- An insulator is needed where each live heater rod leaves a furnace through its earthed steel casing. Four per furnace, so 6,000 a year.
- Datum: the inner face of the casing's back, on the rod's axis.
- Lining, in front: a round seat 15 mm across and 20 mm deep. Its bottom is 40 mm from a chamber at 1,200 °C.
- Casing's back: 1 mm thick, with a 10.5 mm hole. It is fitted after the insulator and must keep it from coming out.
- Rod: 3 mm across, 230 V mains. It is drawn out forward when the heater is changed, while the insulator stays.
- Terminal: a live metal block on the rod, which rests against the insulator 14 mm behind the datum.
- Load: the light push of fitting the terminal.

The insulator must stand the heat, separate mains from earthed steel and stay put without glue. Alumina, pressed and fired, does the first two, and a stepped shape does the third.

The head is 14.8 mm across and 20 mm long and fills the seat in the lining. Its shoulder is about 2 mm wider all round than the hole in the casing, so the casing's back traps it.

The nose is 10 mm across and 14 mm long. Beyond the 1 mm sheet it keeps the live terminal 13 mm from earthed metal. Between rod and sheet lie 3.3 mm of ceramic.

Fired sizes scatter by about 1%, so every diameter fits loosely: 0.2 mm on the head's diameter, 0.5 mm on the nose and 0.4 mm on the rod. The 3.4 mm bore also lets a used rod slide out. Chamfers of 0.5 mm on both outer ends help the tube into the seat and the sheet.

CAD program (CadQuery, mm):

```python
"""Lead tube."""

import cadquery as cq

ROD_D = 3
TUBE_SEAT = 15
SEAT_DEPTH = 20
TUBE_NOSE = (10, 14)


def make_ceramic_tube(seat, nose, length, bore):
    """The head lies in the lining, trapped by the casing's back."""
    head = cq.Workplane("XY").circle(seat / 2 - 0.1).extrude(-SEAT_DEPTH)
    return (
        head.union(cq.Workplane("XY").circle(nose / 2).extrude(length))
        .faces("<Z or >Z")
        .edges()
        .chamfer(0.5)
        .faces(">Z")
        .workplane()
        .hole(bore)
    )


result = make_ceramic_tube(TUBE_SEAT, *TUBE_NOSE, ROD_D + 0.4)
```
